- Front corner post of a delivery robot's tower; it guides two sliding doors. A mirror-image post stands opposite.
- Datum: x outwards from the centreline, y aft from the axle, z from the floor.
- End plates at z 279 and 936, M5 screws at x 173, y −97 and −43.
- Door rails, 12 wide, M3 every 50 mm: seats at x 172, y −154 and x 180, y −66.
- End switches: x 178, y −97 here; x 186, y −43 on the opposite post.
- Shaft bearings on the inner face, x 168, at z 304, y −118 and 2. Belt idlers: M4 at x 172, z 793, y −117 and 3.
- Compartment front: M4 screws at x 176 into a face at y −176.
- Side panel bears at x 186, y 36 to 48, held by M4 studs at y 43.5, z 480 and 720.
- Compartment shelves on the inner face: M4 screws through the web at y 28, z 320 and 593.
- Rubber door stops, M3, beyond the rails' ends: z 402 and 754 at the first rail, z 439 and 779 at the second.
- Switch leads pass the web in a 10 mm hole at y −84, z 304.
- Load: about 100 N of tower and goods; doors push up to 70 N.
- 3,000 a year.

Nearly all the interfaces are long, parallel faces at different heights, which is what an extrusion gives without machining. The section in 6063-T6 is 224 mm deep and 18 mm across, sawn to 657 mm.

A 4 mm web forms the inner face at x 168 and the first rail's seat at x 172. A raised seat, hollowed to save metal, takes the second rail at x 180. Two ribs reach the switches' heights. They also contain 4.2 mm round channels, which are tapped M5 at the ends for the plates' screws.

The front lip is 5 mm thick for the M4 threads. At the rear, a hooked foot brings the side panel's bearing face out to x 186.

Both ribs reach switch height, although this post carries only one door's switches. Turned end for end, the same bar then makes the opposite post. Holes are drilled and tapped in a jig before anodising.

The model, in CadQuery:

```python
"""Left post, seen from the doors. It stands at negative x, so outwards is -x here; y and z are the brief's."""

import math
import cadquery as cq

SIDES = (-1, 1)
AFT = (0, 1, 0)
DOWN = (0, 0, -1)
UP = (0, 0, 1)
WALL = 3
BAND_Z = 276
DOOR_SEAM_Y = -179
CAP_Z = 924
STRAP_Z = 120
STUD_Y = (43.5, 160.5)
BAY_BACK = 205
BAY_DRAFT = 0.52
BAY_FLARE = (BAY_BACK - DOOR_SEAM_Y) * math.tan(math.radians(BAY_DRAFT))
BAY_Z = {"lower": 335, "upper": 608}  # floor at the mouth
JAMB_X = (167, 182.5)
JAMB_SCREW_X, JAMB_SCREW_Z = 176, (300, 440, 570, 648, 778, 918)
TRAVEL = {"lower": 296, "upper": 284}
DOORS = ("lower", "upper")
POST_X, WEB_X, POST_Y, POST_FOOT = 168, 172, (DOOR_SEAM_Y + WALL, 36), (6, 12)
SEAT_X, RAIL_Y = {"lower": WEB_X, "upper": 180}, {"lower": -154, "upper": -66}
CARRIAGE_Z, OPENS = {"lower": 430, "upper": 751}, {"lower": 1, "upper": -1}
CARRIAGE_L = 46
CARRIAGE_H = 13
RAIL_L = {door: TRAVEL[door] + CARRIAGE_L for door in DOORS}
RAIL_PITCH = 25
RAIL_Z = {door: CARRIAGE_Z[door] + OPENS[door] * TRAVEL[door] / 2 for door in DOORS}
RAIL_SCREWS = [k * RAIL_PITCH for k in range(-6, 7, 2)]
BRACKET_X = {door: SEAT_X[door] + CARRIAGE_H for door in DOORS}
BUFFER_D = 10
SHAFT_Y = {"lower": -118, "upper": 2}
SHAFT_Z = 304
SHAFT_D = 8
BELT_SPAN = 489
ECCENTRIC = 1
SWITCH_Y, SWITCH_H, SWITCH_GAP, SWITCH_SIDE = {"lower": -97, "upper": -43}, 5.5, 1.5, {"lower": -1, "upper": 1}
SWITCH_X = {door: BRACKET_X[door] - SWITCH_GAP - SWITCH_H for door in DOORS}
SWITCH_Z = {door: sorted(CARRIAGE_Z[door] + k * OPENS[door] * TRAVEL[door] - 12 for k in (0, 1)) for door in DOORS}
POST_HOLE, LEAD_Y = SHAFT_D + 2, {-1: -84, 1: -29}  # the switch leads pass the web here
PORT_X, BEARING_BOLTS = 173, 37
FLOOR_T = 3
FLOOR_Z, HEAD_Z = BAND_Z + FLOOR_T, 936  # the posts stand between these
REAR_POST, REAR_POST_Y = (18, 32), 150
PANEL_SEAT_X = POST_X + REAR_POST[0]  # the side panels bear on both posts here
PORTS = [(PORT_X, SWITCH_Y[door]) for door in DOORS]
SHELF_SCREW_Y = (28, REAR_POST_Y)
SHELF_DROP = 14
CLEAR = {3: 3.4, 4: 4.5, 5: 5.5, 6: 6.6, 8: 9}  # ISO 273 medium


def slope(degrees):
    return math.tan(math.radians(degrees))


def rods(points, way, d, length):
    """Round bars from these points."""
    return cq.Compound.makeCompound(
        [cq.Solid.makeCylinder(d / 2, length, cq.Vector(*p), cq.Vector(*way)) for p in points]
    )


PANEL_Z = (CAP_Z + BAND_Z) / 2
STUD_Z = [PANEL_Z + s * STRAP_Z for s in SIDES]


def post_body(side):
    """The front post: a web, a lip for the jamb, a raised seat for the upper door's rail, two ribs with screw ports, and a foot for the side panel."""
    rail = RAIL_Y["upper"]
    steps = [
        (POST_Y[0], POST_Y[0] + 5, JAMB_X[1] - 0.5),
        (SWITCH_Y["lower"] - 5, SWITCH_Y["lower"] + 5, SWITCH_X["lower"]),
        (rail - 10, rail + 10, SEAT_X["upper"]),
        (SWITCH_Y["upper"] - 5, SWITCH_Y["upper"] + 5, SWITCH_X["upper"]),
    ]
    heel, toe, leg = PANEL_SEAT_X - POST_FOOT[0], POST_Y[1] + POST_FOOT[1], POST_Y[1] + WEB_X - POST_X
    foot = [(WEB_X, POST_Y[1]), (PANEL_SEAT_X, POST_Y[1]), (PANEL_SEAT_X, toe), (heel, toe), (heel, leg), (POST_X, leg)]
    points = [(POST_X, POST_Y[0])] + [p for y0, y1, x in steps for p in ((WEB_X, y0), (x, y0), (x, y1), (WEB_X, y1))][1:] + foot
    height = HEAD_Z - FLOOR_Z
    base = cq.Workplane("XY", origin=(0, 0, FLOOR_Z))
    body = base.polyline([(side * x, y) for x, y in points]).close().extrude(height).edges("|Z").fillet(0.6)
    hollow = base.center(side * (POST_X + 5), rail).rect(4, 14).extrude(height).edges("|Z").fillet(1)
    ports = base.pushPoints([(side * x, y) for x, y in PORTS]).circle(4.2 / 2).extrude(height)
    return body.cut(hollow).cut(ports)


def shelf_place(door):
    """The shelves lean with the liners' draft."""
    z = BAY_Z[door] + BAY_FLARE - WALL - (BAY_BACK + WALL) * slope(BAY_DRAFT)
    return cq.Location((0, 0, z)) * cq.Location((0, 0, 0), (1, 0, 0), BAY_DRAFT)


def shelf_screws(x, y):
    return [(shelf_place(door) * cq.Location((x, y, -SHELF_DROP))).toTuple()[0] for door in DOORS]


def rail_screws(door, x):
    return [(x, RAIL_Y[door], RAIL_Z[door] + z) for z in RAIL_SCREWS]


BUFFERS = [(SEAT_X[door], RAIL_Y[door], RAIL_Z[door] + s * (RAIL_L[door] + BUFFER_D) / 2) for door in DOORS for s in SIDES]
BEARING_SCREWS = [(POST_X, SHAFT_Y[door], SHAFT_Z + s * BEARING_BOLTS / 2) for door in DOORS for s in SIDES]
IDLER_SCREWS = [(WEB_X, SHAFT_Y[door] + ECCENTRIC, SHAFT_Z + BELT_SPAN) for door in DOORS]
PORT_TAP = 14


def post_taps(side):
    """A front post's tapped holes from its outer side: (x, y, z of the mouth on the right post, thread, depth)."""
    web = WEB_X - POST_X
    seated = [p for door in DOORS for p in rail_screws(door, SEAT_X[door])] + BUFFERS
    switches = [
        (SWITCH_X[door], SWITCH_Y[door], z, 3, 7 if door == "upper" else SWITCH_X[door] - POST_X)
        for door in DOORS
        for z in SWITCH_Z[door]
        if SWITCH_SIDE[door] == side
    ]
    studs = [(PANEL_SEAT_X, STUD_Y[0], z, 4, POST_FOOT[0]) for z in STUD_Z]
    return (
        [(*p, 3, web if p[0] == WEB_X else SEAT_X["upper"] - POST_X) for p in seated]
        + switches
        + studs
        + [(WEB_X, y, z, 4, web) for _, y, z in BEARING_SCREWS + IDLER_SCREWS]
    )


side = -1

inward = (-side, 0, 0)
post = post_body(side)
for d, depth in sorted({tap[3:] for tap in post_taps(side)}):
    mouths = [(side * x, y, z) for x, y, z, *size in post_taps(side) if size == [d, depth]]
    post = post.cut(rods(mouths, inward, d, depth))
post = post.cut(rods(shelf_screws(side * WEB_X, SHELF_SCREW_Y[0]), inward, CLEAR[4], WEB_X - POST_X))
post = post.cut(
    rods([(side * WEB_X, y, SHAFT_Z) for y in (*SHAFT_Y.values(), LEAD_Y[side])], inward, POST_HOLE, WEB_X - POST_X)
)
post = post.cut(rods([(side * JAMB_SCREW_X, POST_Y[0], z) for z in JAMB_SCREW_Z], AFT, 4, 5))
for z, way in ((FLOOR_Z, UP), (HEAD_Z, DOWN)):
    post = post.cut(rods([(side * x, y, z) for x, y in PORTS], way, 5, PORT_TAP))

result = post
```
